Four hydraulic shock absorbers stop a travelling gantry bridge, two at each end of its run. Each needs a holder under the bridge.

Take the underside of the bridge's beam as z = 0. It is a steel tube 80 mm wide, and the holder is welded to it. The absorber lies level, along the direction of travel, with its axis at z = -35.7. It has an M33 x 1.5 thread along its 108 mm body, and two lock nuts 41 mm across flats, 8 mm thick. It must be adjustable lengthwise.

A pair takes 465 J over a 50 mm stroke, so allow 6 kN on each. A toothed belt passes 30 mm to one side of the axis. On the other side a foot plate, 12.7 mm thick and welded under the same beam, begins 26 mm from the axis. An inductive sensor, range 8 mm, looks up from z = -64.7 and must detect the holder as it passes.

We build 160 a year.

A block of flat bar does this: 50 x 30 mm S235, sawn 60 mm long, with one plain 33.5 mm hole. The absorber is clamped between its two nuts, so it can be set lengthwise and the hole needs no thread.

The 50 mm width comes from the nuts. Over their corners they measure 47 mm, so they seat fully, and the block still clears the belt by 5 mm. It clears the foot plate by only 1 mm, so it can't be wider, and that side stays unwelded.

The 30 mm depth lies along the push. At the weld, 6 kN x 35.7 mm = 214 N m acts on a section of 50 x 30²/6 = 7500 mm³, which gives 29 MPa. Fillet welds along the two 50 mm edges, 30 mm apart, take the moment as 7.1 kN each: 48 MPa at a 3 mm throat, with 20 MPa of shear from the push.

The length serves the sensor. At 60 mm the underside passes 4.7 mm above its face, well inside the 8 mm range, so no separate target is needed. About 7.5 mm of steel remains under the hole.

The part in CadQuery (millimetres):

```python
"""Bridge shock holder.

x runs down from the beam's underside, so the brief's z is -x here; y lies across the travel and z along it.
"""

import cadquery as cq

T13 = 12.7
BRIDGE_BEAM = 80
PAD_BAR = {"type": "rect", "w": 40, "h": 10}
HOLDER_BAR = {"type": "rect", "w": 50, "h": 30}
FRAME_H = 2600
RAIL_STACK = 30
RAIL_BED, BLOCK_BED = 3, 2
RAIL_RISE = PAD_BAR["h"] + RAIL_BED
FOOT_Z = FRAME_H + RAIL_RISE + RAIL_STACK + BLOCK_BED
BRIDGE_TOP = FOOT_Z + T13 + BRIDGE_BEAM
SHOCKS = {  # thread, body, reach of the plunger, stroke, button
    "Bridge": (33, 108, 81, 50, 25),  # two at each end, for 310 kg at 1.5 m/s and the servo's peak force: 465 J
    "Cross": (25, 110, 33, 25, 20),  # one at each end, for 200 kg at 1 m/s and the peak force: 130 J
}
SHOCK_Z = FRAME_H + 22
SHOCK_HOLDER_END = 24
SHOCK_DROP = BRIDGE_TOP - BRIDGE_BEAM - SHOCK_Z

kind = "Bridge"
axis = SHOCK_DROP

holder = (
    cq.Workplane("XY")
    .box(round(axis) + SHOCK_HOLDER_END, HOLDER_BAR["w"], HOLDER_BAR["h"], centered=(False, True, True))
    .faces(">Z")
    .workplane(origin=(axis, 0, 0))
    .hole(SHOCKS[kind][0] + 0.5)
)

result = holder
```
